Guests set a reading lamp's height by loosening this part, sliding a rod, and tightening it again by hand.

- Datum: the top face of the sleeve that it screws into. The sleeve is 23.8 mm across, with an M20 x 1 internal thread 12 mm deep.
- An 11.1 mm rod passes through and must not be touched.
- It presses on a wave spring, 18 mm outside and 14 mm inside, free height 6.2 mm, 50 N/mm. The spring stands on a ring 13.4 mm below the datum.
- Screwed home against a positive stop, it must load the spring to 140 N. Two turns back must leave 40 N.
- Twist of 1 N m at most, without tools.
- At the bottom of the rod's travel, a collar on the rod lands on this part. The collar's flat end face is 13.2 mm across.
- It is in sight and handled daily; dark bronze, and no rust.

The spring fixes the shank. For 140 N it must be squeezed by 2.8 mm to 3.4 mm, so the shank ends 13.4 − 3.4 = 10 mm below the datum. The rim then lands on the sleeve, and that is the stop: the guest can't overload the spring. With a 1 mm pitch, two turns back leave 0.8 mm x 50 = 40 N.

Friction in thread and spring makes the twist about 140 N x 4 mm = 0.56 N m. A knurled rim 27 mm across and 5 mm high gives the fingers hold.

The 12 mm bore clears the rod by 0.4 mm a side, and still leaves a 0.6 mm wide ring for the collar to land on. A relief 2 mm long and 18.6 mm across lets the thread run out under the rim, which leaves 8 mm of thread, all of it still engaged when eased two turns.

It is turned from free-cutting brass C360: bore, thread and knurl in one chucking, then the top is faced.

The part in CadQuery (millimetres):

```python
"""Clamp nut. The sleeve's upper rim. Home, the spring holds the rod with 80 N; eased, it still drags with 24 N, against 12 N of weight."""

import cadquery as cq

EDGE = 0.4
RIM_D = 27
RIM_H = 5
SLEEVE_BORE = 12
CLAMP_D = 20
CLAMP_PITCH = 1
CLAMP_SHANK = 10
CLAMP_RELIEF = 18.6
RELIEF_W = 2

nut = (
    cq.Workplane("XY")
    .circle(RIM_D / 2).extrude(RIM_H)  # finely knurled
    .edges("%CIRCLE").chamfer(EDGE)
    .faces("<Z").workplane()
    .circle(CLAMP_RELIEF / 2).extrude(RELIEF_W)
    .faces("<Z").workplane()
    .circle(CLAMP_D / 2).extrude(CLAMP_SHANK - RELIEF_W)
    .faces("<Z").edges().chamfer(CLAMP_PITCH * 0.7)
    .faces("<Z").workplane()
    .hole(SLEEVE_BORE)
)

result = nut
```
